A servo moves a carburettor's throttle through a 1 mm hardened steel arm. Your part joins that arm to the throttle's shaft for good and must itself come off the shaft for service. 3,000 are needed each year.

Distances are in mm along the shaft from the throat's middle. The shaft is 6.47 in diameter from a shoulder at 9.6 to its end at 15.6. It has a flat, 3 wide, centred at 12 and 2.9 from the axis, for an M2.5 × 2.5 set screw. The carburettor's body ends at 8.25, and the shaft moves 0.94 toward it as the throttle shuts.

The arm's inner face lies at 14. Its hole is 8.5 round with two flats 7.7 apart, in a ring 12 in diameter. For the arm to stand at its right angle, these two flats lie parallel to the shaft's flat. The linkage pulls with 30 N at 12.4 from the axis. Salt water and fuel splash it.

The arm is hard and thin, so the hub has to be the soft partner that is staked over it. Brass C260 is ductile enough for that, and nickel plating protects it.

The hub is turned 10.5 in diameter with a 6.5 bore and rests on the shaft's shoulder. With the throttle shut it still clears the body by 0.4. A neck with two flats fits the arm's hole. The pull makes 30 × 12.4 = 372 N mm, which the corners of the flats, 3.6 apart, take with about 100 N each, so the staking only has to hold the arm on. Its lip is 9.3 in diameter and 0.4 high.

The M2.5 cross hole is at 12, over the shaft's flat. The 2 mm wall gives its screw about four threads.

The part in OpenSCAD (millimetres):

```openscad
// Lever hub. The neck's end is staked over the arm.

$fn = 96;

SCREW_D = 2.5;
ROTOR_SHOULDER = 9.6;
STUB_D = 6.5;
HUB_D = 10.5;
HUB_END = 14;
HUB_LIP_D = 9.3;
HUB_LIP_H = 0.4;
GRUB_Y = 12;
HUB_NECK_D = 8.5;
HUB_FLATS = 7.7;  // the flats drive the arm
ARM_T = 1;

eps = 0.01;

// runs eps into the hub and the lip
module neck() {
    translate([0, 0, HUB_END - eps])
        linear_extrude(ARM_T + 2 * eps)
            intersection() {
                circle(d = HUB_NECK_D);
                square([HUB_FLATS, HUB_D], center = true);
            }
}

module lip() {
    translate([0, 0, HUB_END + ARM_T])
        cylinder(d = HUB_LIP_D, h = HUB_LIP_H);
}

module grub_hole() {
    translate([0, 0, GRUB_Y])
        rotate([0, 90, 0])
            cylinder(d = SCREW_D, h = HUB_D);
}

module hub() {
    difference() {
        union() {
            translate([0, 0, ROTOR_SHOULDER])
                cylinder(d = HUB_D, h = HUB_END - ROTOR_SHOULDER);
            neck();
            lip();
        }
        translate([0, 0, ROTOR_SHOULDER - eps])
            cylinder(d = STUB_D, h = HUB_END + ARM_T + HUB_LIP_H - ROTOR_SHOULDER + 2 * eps);
        grub_hole();
    }
}

hub();
```
